In a servo's gear train this compound gear turns on a 1.2 mm pin between two axes on opposite sides; z=0 is the top of the output wheel, which has 24 teeth, module 0.5 and 12.7 mm tip diameter, lies at z=-5.2 to 0, and stands 9.1 mm away. The driver, 6.85 mm away, is a PBT pinion of 10 teeth, module 0.3 and 3.8 mm tip diameter at z=0 to 4.2. The output shaft, 6.9 mm thick at its foot, rises from the output wheel, and the driver's hub, 5.9 mm thick, lies below its teeth at z=-4.15 to 0. All teeth are 20-degree involutes, with a profile shift of 0.3 x module on the driver and -0.035 x module on the output wheel. The reductions are 3.5 in and 2 out, with 0.17 N m on this gear at stall; another gear ends at z=-3.75 below it, a 3 mm pin boss sits above at z=4.3 and a bearing housing at z=4.5, and the yearly need is 50,000.

The driver lies above the output wheel, so the gear is built upside down: its 35-tooth wheel on top and its 12-tooth pinion facing down. The wheel starts 0.3 mm above the output wheel and overlaps it, which saves length.

Torque decides the widths. On the pinion, 0.17 N m over a 2.82 mm base radius is 60 N, friction included, so it meshes over 3.7 mm at module 0.5. The upper wheel is 3.9 mm wide. Glass-filled nylon is used for its strength, and injection moulding forms both rows of teeth and the bore in one mould half.

A ring groove 1.6 mm deep in the top thins the thick middle and leaves a 3 mm hub face against the pin boss, with 0.1 mm of play. The bore of 1.22 mm runs the full 7.9 mm, so the offset tooth forces tilt the gear little. Gate dimples 0.4 mm deep keep the stubs away from the bearing housing.

CAD program (build123d, mm):

```python
"""Third gear. Wheel whose pinion faces down to the output gear

The gear is drawn from the pinion's lower end: z = 0 here is z = -3.7 in the brief.
SEAM_Z, DECK_Z and the heights worked out from them count from the servo's base, 22 mm below the brief's z = 0."""

import math
from build123d import *

DRAFT = 0.5
SEAM_Z = 16.5  # upper seam
DECK_Z, DECK_T = 13.85, 1  # the deck lies below the upper seam, which makes room for wide teeth
DECK_TOP = DECK_Z + DECK_T
LEAD_IN = 0.3
FAST_CENTRES, LAST_CENTRES = 6.85, 9.1
STAGE_3 = (0.3, 10, 35, 0.3, 3.8, 11, FAST_CENTRES)  # gear 2 to gear 3
STAGE_4 = (0.5, 12, 24, 0.2, 7.34, 12.7, LAST_CENTRES)  # gear 3 to the output
PRESSURE_ANGLE = 20
PINION_CLEARANCE, WHEEL_CLEARANCE = 0.3, 0.2  # x module, between the root and the tip of the mating tooth
TOOTH_THINNING = 0.02  # x module, on each gear
MESH_PLAY = 0.02  # by which each centre distance exceeds that of the profile shifts
END_PLAY = 0.05
RIM_GAP = 0.3  # between a turning rim and what it passes
WHEEL_GAP = 0.45  # between wheels that overlap: 0.15 is left with all end play and tilt taken up
GEAR_1_FACE, GEAR_2_FACE, GEAR_3_FACE, OUTPUT_FACE = 0.8, 1.5, 3.9, 5.2
THRUST_TOP = DECK_TOP + 0.2
GEAR_1_Z = THRUST_TOP + END_PLAY
GEAR_2_Z = GEAR_1_Z + GEAR_1_FACE + WHEEL_GAP
GEAR_3_Z = GEAR_2_Z + GEAR_2_FACE + WHEEL_GAP
OUTPUT_Z = SEAM_Z + RIM_GAP
OUTPUT_TOP = OUTPUT_Z + OUTPUT_FACE
GEAR_3_TOP = OUTPUT_TOP + RIM_GAP + GEAR_3_FACE
GEAR_3_H = GEAR_3_TOP - GEAR_3_Z
CORING_D, CORING_DEPTH = 6.4, 1.6  # groove round the hub of gear 3
DIMPLE_D = 1.6
DIMPLE_DEPTH = 0.2
GATE_3_R = 3.7
DEEP_DIMPLE = 0.4
PIN_D, PIN_PLAY = 1.2, 0.02  # the pins are pushed size on size into blind seats, which keep them captive; the gears run free
PIN_BOSS_D = 3
ON_BASE = (Align.CENTER, Align.CENTER, Align.MIN)


def level(z):
    return Plane.XY.offset(z)


def polar(radius, angle):
    return radius * math.cos(angle), radius * math.sin(angle)


def involute(angle):
    return math.tan(angle) - angle


def tip_radius(stage, pinion=False):
    return stage[4 if pinion else 5] / 2


def teeth(stage, z, pinion=False):
    """Involute outline with fully rounded roots, at height z. A pinion has a gap on +X, a wheel a tooth on -X."""
    module, pinion_count, wheel_count, pinion_shift, *_, centres = stage
    pressure, both = math.radians(PRESSURE_ANGLE), pinion_count + wheel_count
    working = math.acos(module * both / 2 * math.cos(pressure) / (centres - MESH_PLAY))
    wheel_shift = both * (involute(working) - involute(pressure)) / (2 * math.tan(pressure)) - pinion_shift
    count, shift, clearance = (pinion_count, pinion_shift, PINION_CLEARANCE) if pinion else (wheel_count, wheel_shift, WHEEL_CLEARANCE)
    base, pitch = module * count / 2 * math.cos(pressure), 2 * math.pi / count
    root, tip = centres - tip_radius(stage, not pinion) - clearance * module, tip_radius(stage, pinion)
    half_tooth = (math.pi / 2 + 2 * shift * math.tan(pressure) - TOOTH_THINNING) / count + involute(pressure)
    # The flank runs by its roll angle, from where the root's round touches it to the tip.
    top = math.tan(math.acos(base / tip))
    round_bottom = lambda roll: base * (roll + math.tan((math.pi / 2 - (pitch / 2 - half_tooth + roll)) / 2))
    foot = min((top * k / 100 for k in range(5, 100)), key=lambda roll: abs(round_bottom(roll) - root))
    flank = [(base * math.hypot(1, roll), half_tooth - involute(math.atan(roll))) for roll in (foot + (top - foot) * k / 5 for k in range(6))]
    with BuildSketch(level(z)) as outline:
        with BuildLine():
            for k in range(count):
                middle = k * pitch + (pitch / 2 if pinion else math.pi)
                rising = [polar(r, middle - a) for r, a in flank]
                falling = [polar(r, middle + a) for r, a in reversed(flank)]
                Spline(rising)
                ThreePointArc(rising[-1], polar(tip, middle), falling[0])
                Spline(falling)
                ThreePointArc(falling[-1], polar(root, middle + pitch / 2), polar(flank[0][0], middle + pitch - flank[0][1]))
        make_face()
    return outline.sketch


def blind_hole(d, depth, lead_in=LEAD_IN):
    """A flat-bottomed hole with a chamfered mouth, from z = 0 downward."""
    with BuildPart() as hole:
        with BuildSketch(Plane.XZ):
            Polygon((0, 0), (0, -depth), (d / 2, -depth), (d / 2, -lead_in), (d / 2 + lead_in, 0), align=None)
        revolve(axis=Axis.Z)
    return hole.part


def drafted(outline, height, angle=DRAFT):
    """A prism on a level outline, upward or downward, whose sides lean in by the draft angle."""
    with BuildPart() as prisms:
        for face in outline.faces():
            neutral = Plane(face.center(), z_dir=(0, 0, height))
            with BuildPart() as prism:
                extrude(face, abs(height), dir=neutral.z_dir)
                draft([f for f in prism.faces() if abs(f.normal_at().Z) < 0.5], neutral, angle)
    return prisms.part


def gate_dimples(radius, depth=DIMPLE_DEPTH):
    """Three hollows in a ring, from z = 0 upward."""
    with BuildPart() as dimples:
        with PolarLocations(radius, 3):
            Cone(DIMPLE_D / 2, DIMPLE_D / 2 - DIMPLE_DEPTH, depth, align=ON_BASE)
    return dimples.part


with BuildPart() as gear:
    extrude(teeth(STAGE_4, 0, pinion=True), GEAR_3_H - GEAR_3_FACE)
    extrude(teeth(STAGE_3, GEAR_3_H - GEAR_3_FACE), GEAR_3_FACE)
    with BuildSketch(level(GEAR_3_H), mode=Mode.PRIVATE) as coring:
        Circle(CORING_D / 2)
        Circle(PIN_BOSS_D / 2, mode=Mode.SUBTRACT)
    add(drafted(coring.sketch, -CORING_DEPTH, 4 * DRAFT), mode=Mode.SUBTRACT)
    with Locations(Location((0, 0, GEAR_3_H), (180, 0, 0))):
        add(gate_dimples(GATE_3_R, DEEP_DIMPLE), mode=Mode.SUBTRACT)
    with Locations(Rotation(180, 0, 0)):
        add(blind_hole(PIN_D + PIN_PLAY, GEAR_3_H), mode=Mode.SUBTRACT)

result = gear.part
```
